- Lower of two decks, 96 mm apart, in a cargo multirotor. Sizes from centre.
- Eight arms at 22.5° + 45°k lift 1,420 N each at radius 2,200. Clamps at 270 and 482 (530 at 67.5, 112.5, 247.5, 292.5°) have M6 bolts at ±47, 6 mm spigots at ±28. M8 at 340 and 420, ±30.
- M6 leg screws 52 either side of outer clamps, along 90° (0° at 530).
- Each bay between arms: a battery 160 x 130 with 2 mm side straps passes from 330 to 490. M5 at (524, ±42), (470, ±76), (350, ±76), (101, 0), (169, 0); M8 at (154.3, ±39.1), (178, 20); M3 at (521, -98), (534, -98).
- Bays at 0, 90, 180, 270°: M5 at (203, ±42).
- Centre: 8 mm grommet; M5 at (±30, ±42).
- 2 mm walls at 264 (one 40 mm tab, central) and 540 (two, ±120).
- Switchgear on top; rain may reach it. 30 a year.

Everything on this deck is a hole or a slot in one plane, so I laser-cut it from 3 mm 6061-T6, tap the M3 holes and anodise it.

Lift at the arms puts the lower deck in tension. At the inner clamps the moment is 1,420 x 1.93 = 2.74 kN m an arm; over 99 mm between the decks' mid-planes that is 28 kN. About 158 mm of each arm's sector is left there between holes and slots, so the stress is near 58 MPa.

The outline is an octagon 1,096 across flats, which leaves a rim outside the walls; its corners are trimmed. The battery openings are 162 x 136, giving 1 mm round the pack and its straps, with 3 mm corner radii.

Wall slots are 2.4 x 40.4 for easy entry. The spigot holes are 6.2 and place the clamps, while the M6 holes are 6.6 so that long bolts pass freely. A 5 mm drain sits 20 mm from the centre, inside the switchgear's walls.

CAD program (CadQuery, mm):

```python
"""Lower deck."""

import math

import cadquery as cq

ARMS = 8
SECTOR = 360 / ARMS
CLEAR = {3: 3.4, 4: 4.5, 5: 5.5, 6: 6.6, 8: 8.2, 12: 12.5, 16: 17}
DECK_T = 3
DECK_FLAT, DECK_CORNER = 548, 575
DRAIN_D = 5
DRAIN_X = 20
WALL_R = 540
WALL_T = 2
TAB_L = 40
TAB_Y = 120
TAB_PLAY = 0.2
BULKHEAD_R = 264
CLAMP_BOLT_Y = 47
SPIGOT_Y = 28
SPIGOT_HOLE = 6.2
INNER_CLAMP_R, UPRIGHT_R, SPLAYED_R = 270, 482, 530  # the outer clamps lie over the legs
ROOT_FIN_Y = 30
ROOT_SCREWS = [(x, side * ROOT_FIN_Y) for x in (340, 420) for side in (-1, 1)]
ROOT_HOLE = 8.4
SPACER_R = 203
SPACER_Y = 42
SMALL_GROMMET_D = 8
PACK_R = 330
PACK_L = 160
PACK_W = 130
PACK_PLAY = 1
RODS = [(x, side * y) for x, y in ((524, 42), (470, 76), (350, 76)) for side in (-1, 1)]
STRAP_T = 2
PACK_LEAD_Y = 20
CLEAT_Y = -98
CLEAT_SCREWS = (521, 534)
CONTACTOR_R = 135
CONTACTOR_SCREW_X = 34
STUD_X = 13.5
MINUS_R = 178
FUSE_CENTRES = 51
FUSE_SPREAD = 50
CONVERTER_Y = 42
CONVERTER_SCREW_X = 30
SOCKET_SCREW = 52
SIDES = (-1, 1)
ARM_TURNS = [SECTOR / 2 + k * SECTOR for k in range(ARMS)]
BAY_TURNS = [k * SECTOR for k in range(ARMS)]


def turned(turn, x, y):
    """The point (x, y) turned about the deck's centre, in degrees."""
    a = math.radians(turn)
    return (x * math.cos(a) - y * math.sin(a), x * math.sin(a) + y * math.cos(a))


SPLAYED = (1, 2, 5, 6)  # the arms that stand over a splayed leg
OUTER_CLAMP_R = [SPLAYED_R if k in SPLAYED else UPRIGHT_R for k in range(ARMS)]
SPACERS = [turned(turn, SPACER_R, side * SPACER_Y) for turn in BAY_TURNS[::2] for side in SIDES]
CLEAT_HOLES = [turned(turn, x, CLEAT_Y) for turn in BAY_TURNS for x in CLEAT_SCREWS]
LEG_TOPS = [turned(turn, r, 0) for turn, r in zip(ARM_TURNS, OUTER_CLAMP_R)]
FUSE_ENDS = [
    (
        CONTACTOR_R - STUD_X + FUSE_CENTRES * math.cos(math.radians(FUSE_SPREAD)),
        side * FUSE_CENTRES * math.sin(math.radians(FUSE_SPREAD)),
    )
    for side in SIDES
]
MINUS_STUD = (MINUS_R, PACK_LEAD_Y)
STANDOFFS = [turned(turn, x, y) for turn in BAY_TURNS for x, y in (*FUSE_ENDS, MINUS_STUD)]
UNIT_SCREWS = [turned(turn, CONTACTOR_R + side * CONTACTOR_SCREW_X, 0) for turn in BAY_TURNS for side in SIDES]
UNIT_SCREWS += [(sx * CONVERTER_SCREW_X, sy * CONVERTER_Y) for sx in SIDES for sy in SIDES]
CLAMPS = [(turn, r) for turn, outer in zip(ARM_TURNS, OUTER_CLAMP_R) for r in (INNER_CLAMP_R, outer)]
SOCKET_SCREWS = [
    (x + side * SOCKET_SCREW, y) if k in SPLAYED else (x, y + side * SOCKET_SCREW)
    for k, (x, y) in enumerate(LEG_TOPS)
    for side in SIDES
]

# the edge
ACROSS = 2 / math.cos(math.pi / ARMS)  # diameter over the corners, per radius to a flat
corners = cq.Workplane("XY").polygon(ARMS, DECK_CORNER * ACROSS).extrude(DECK_T)
deck = (
    cq.Workplane("XY")
    .transformed(rotate=(0, 0, SECTOR / 2))
    .polygon(ARMS, DECK_FLAT * ACROSS)
    .extrude(DECK_T)
    .intersect(corners)
)

# the pack openings
opening = PACK_L + 2 * PACK_PLAY
packs = (
    cq.Workplane("XY")
    .polarArray(PACK_R - PACK_PLAY + opening / 2, 0, 360, ARMS)
    .rect(opening, PACK_W + 2 * (STRAP_T + PACK_PLAY))
    .extrude(DECK_T)
    .edges("|Z")
    .fillet(3)
)
deck = deck.cut(packs)

# the slots of the walls and the bulkheads
tabs = [(WALL_R + WALL_T / 2, side * TAB_Y) for side in SIDES] + [(BULKHEAD_R + WALL_T / 2, 0)]
for turn in BAY_TURNS:
    slots = (
        cq.Workplane("XY")
        .transformed(rotate=(0, 0, turn))
        .pushPoints(tabs)
        .rect(WALL_T + 2 * TAB_PLAY, TAB_L + 2 * TAB_PLAY)
        .extrude(DECK_T)
    )
    deck = deck.cut(slots)

# the holes
deck = (
    deck.faces(">Z")
    .workplane(origin=(0, 0, 0))
    .pushPoints([turned(turn, r, side * CLAMP_BOLT_Y) for turn, r in CLAMPS for side in SIDES] + SOCKET_SCREWS)
    .hole(CLEAR[6])
    .pushPoints([turned(turn, r, side * SPIGOT_Y) for turn, r in CLAMPS for side in SIDES])
    .hole(SPIGOT_HOLE)
    .pushPoints([turned(turn, x, y) for turn in ARM_TURNS for x, y in ROOT_SCREWS] + STANDOFFS)
    .hole(ROOT_HOLE)
    .pushPoints([turned(turn, x, y) for turn in BAY_TURNS for x, y in RODS] + SPACERS + UNIT_SCREWS)
    .hole(CLEAR[5])
    .pushPoints(CLEAT_HOLES)
    .hole(3)
    .pushPoints([(0, 0)])
    .hole(SMALL_GROMMET_D)
    .pushPoints([(DRAIN_X, 0)])
    .hole(DRAIN_D)
)

result = deck
```
